Background: a 7.5 kg lawn robot drives on two 200 mm wheels, and this is the body of such a wheel. z runs outward from the wheel's inner plane, in mm.

- Axle: 11 across with two flats 8.5 apart from z = 1, end face at z = 23 with an M5 thread.
- Axle housing: ends at z = −1 and doesn't turn.
- Tyre: soft elastomer, inner radius 87, width 33.5. It must not creep round or come off.
- Cover: plugs into the outer side with a ring that has a bead of radius 84.1 at z = 28.5 to 29.8. Five 4 mm pegs on a 60 radius reach in to z = 23. The cover must hold without tools.
- Loads: 74 N radial, 4 N m peak torque both ways.
- Seen through the cover's windows, so it needs a clean coloured face.
- Wet grass, soil, sun.
- Quantity: 40,000 a year.

PP-GF30 is stiff enough for the rim and takes a TPE tyre moulded straight onto it, so the centre is injection moulded and then laid in the tyre's tool.

A 3 mm web at z = 23 to 26 joins hub and rim and rests on the axle's end face, where the screw clamps it. Ten ribs behind it, 2.3 mm thick, carry the load, and the outer face stays smooth where it shows.

The hub holds the flats over 21.5 mm. At 4 N m each flat presses with 4,000 / (2 × 2.3) = about 870 N on 75 mm², roughly 12 MPa on average. A hub as thin as the web would be crushed.

Eleven ribs on the rim, 1.3 mm high, key the tyre against creep. Ten barbs inside the rim reach 0.6 mm behind the cover's bead. The web is open under each barb, so the core can form it without slides. At z = 22, just below the web, each opening bites 0.09 to 0.24 mm into the rim; if it ended there, the ledge below it would catch the core. So the bite runs on at full width down to z = 0, as a shallow groove with 0.5° of draft on its sides and 0.8° on its floor, since the bore itself opens at 0.75°. At the inner edge the groove leaves at least 1.7 mm of the 2 mm rim. Five 4.2 mm holes take the pegs.

The model, in CadQuery:

```python
"""Wheel centre. z runs outward from the wheel's inner face."""

import math
import cadquery as cq

WALL = 3
WHEEL_X = 159
TREAD_W = 33.5
RIM_R = 87
LUGS = 22
WEB_Z = 26
STAR_PHASE = 60
PEG_R, PEG_TURN, BEAD_R, BEAD_Z, BARBS = 60, 40, 84.1, 29, 10
GEARBOX_X = 112
AXLE_FLATS = 8.5
AXLE_FLATS_AT = 48
AXLE_END_D = 11


def tan(degrees):
    return math.tan(math.radians(degrees))


def peg(d, z0, z1, draft=0.6):
    """A round post: d across at z0, narrowing down to z1."""
    h = z0 - z1
    return cq.Solid.makeCone(d / 2, d / 2 - h * tan(draft), h, cq.Vector(0, 0, z0), cq.Vector(0, 0, -1))


def rib(x0, x1, z0, z1, t=2.0, draft=0.6):
    """A drafted rib along x from x0 to x1, t thick at its root z0, narrowing down to z1."""
    return (
        cq.Workplane("XY")
        .center((x0 + x1) / 2, 0)
        .rect(x1 - x0, t)
        .extrude(z0 - z1, taper=draft)
        .rotate((0, 0, 0), (1, 0, 0), 180)
        .translate((0, 0, z0))
    )


def tapered(outline0, z0, outline1, z1):
    return (
        cq.Workplane("XY", origin=(0, 0, z0))
        .polyline(outline0).close()
        .workplane(offset=z1 - z0)
        .polyline(outline1).close()
        .loft(ruled=True)
    )


def ring_of(body, count, start=0):
    shape = body.val()
    return cq.Workplane("XY").polarArray(0, start, 360, count).eachpoint(lambda loc: shape.moved(loc))


def rim_keys(z0, z1):
    """Ribs on the rim that key the tread."""
    return ring_of(rib(RIM_R - 1.5, RIM_R + 1.3, z0, z1, 4), LUGS // 2)


def barb_windows():
    """Under each barb the web is open, and a shallow groove in the rim lets the core out."""
    window = lambda inner, outer, w: [(BEAD_R + inner, -w), (BEAD_R + outer, -w), (BEAD_R + outer, w), (BEAD_R + inner, w)]
    foot, foot_z = window(-3.2, 0.4, 5), WEB_Z - WALL - 1
    opening = tapered(foot, foot_z, window(-2.6, 0.26, 4.4), BEAD_Z + 1.2)
    groove = tapered(window(-3.2, 0.7, 5.2), 0, foot, foot_z)
    return ring_of(opening, BARBS, 180 / BARBS).add(ring_of(groove, BARBS, 180 / BARBS))


hub_end = GEARBOX_X + AXLE_FLATS_AT + 0.5 - WHEEL_X

barb = (
    cq.Workplane("XZ")
    .polyline([(BEAD_R + 1, BEAD_Z + 0.8), (BEAD_R - 0.6, BEAD_Z + 1.2), (BEAD_R - 0.6, BEAD_Z + 2), (BEAD_R + 1, TREAD_W - 0.2)])
    .close()
    .extrude(4, both=True)
)
axle_bore = (
    cq.Workplane("XY", origin=(0, 0, hub_end))
    .circle(AXLE_END_D / 2 + 0.05)
    .extrude(WEB_Z - WALL - hub_end)
    .intersect(cq.Workplane("XY").box(20, AXLE_FLATS + 0.1, 100))
)

wheel = (
    cq.Workplane("XZ")
    .polyline([(2.7, WEB_Z - WALL), (2.7, WEB_Z), (BEAD_R + 0.2, WEB_Z), (BEAD_R + 0.3, TREAD_W), (RIM_R - 0.15, TREAD_W), (RIM_R, WEB_Z - 1.5),
               (RIM_R - 0.3, 0), (BEAD_R + 0.6, 0), (BEAD_R + 0.3, WEB_Z - WALL)])
    .close()
    .revolve(360, (0, 0, 0), (0, 1, 0))
    .cut(barb_windows())
    .union(ring_of(barb, BARBS, 180 / BARBS))
    .union(cq.Workplane(obj=peg(AXLE_END_D + 6, WEB_Z - 1, hub_end)))
    .union(ring_of(rib(7.3, 85.5, WEB_Z - 1, 9, 2.3), 10))
    .union(rim_keys(WEB_Z - 1.5, 4))
    .cut(axle_bore)
    .copyWorkplane(cq.Workplane("XY", origin=(0, 0, WEB_Z)))
    .pushPoints([(0, 0)])
    .hole(5.4)
    .polarArray(PEG_R, STAR_PHASE + PEG_TURN, 360, 5)
    .hole(4.2)
)

result = wheel
```
